A paddle bracket on our sorting conveyor can be shifted along a slot in the 3 mm side plate. Its two screws are driven from outside, and nobody can reach behind the plate once the belt is on. I need the piece behind the plate that takes them.

The screws are 2.9 x 16 tapping screws, 31 mm apart, on the centre line of a horizontal slot 3.3 mm wide. They pass 9.5 mm of bracket and plate before they reach your part. The belt's lower run passes underneath, 5 mm below the slot's centre line, and starts 2 mm behind the plate. A stalled paddle twists the bracket with 0.16 N m about the vertical. The part must slide along with loosened screws. Each conveyor has two, so 100 a year, indoors.

One bar for both screws cannot spin behind the plate, as two loose nuts would. The twist puts about 0.16 / 0.031 = 5 N on a screw, so printed plastic will hold the thread. I use PLA printed solid, because the thread needs material all round it.

The bar measures 38 x 7 x 7 mm. Its 7 mm height puts the lower edge 3.5 mm under the slot's centre line and leaves 1.5 mm to the belt. Its 7 mm depth takes the 6.5 mm of screw that remains, so no point sticks out toward the belt. Two 2.5 mm pilots, 31 mm apart, go right through. The four edges along the screws' direction are rounded to 2 mm.

CAD program (build123d, mm):

```python
"""Clamp bar. Takes a bracket's screws behind the side plate, so that the paddle is set from outside.

x runs along the slot's centre line, y is vertical, and z runs along the screws from the plate's inner face at z = 0.
"""

from build123d import *

M3_PILOT = 2.5
BRACKET_SCREW = 15.5
CLAMP_BAR = (38, 7, 7)
LOW = (Align.CENTER, Align.CENTER, Align.MIN)
CUT = Mode.SUBTRACT


def rounds(d, z0, z1, *points, mode=Mode.ADD):
    with Locations(*[(x, y, (z0 + z1) / 2) for x, y in points or [(0, 0)]]):
        Cylinder(d / 2, abs(z1 - z0), mode=mode)


def bores(d, z0, z1, *points):
    rounds(d, z0, z1, *points, mode=CUT)


with BuildPart() as p:
    Box(*CLAMP_BAR, align=LOW)
    fillet(p.edges().filter_by(Axis.Z), 2)
    bores(M3_PILOT, 0, CLAMP_BAR[2], (-BRACKET_SCREW, 0), (BRACKET_SCREW, 0))

result = p.part
```
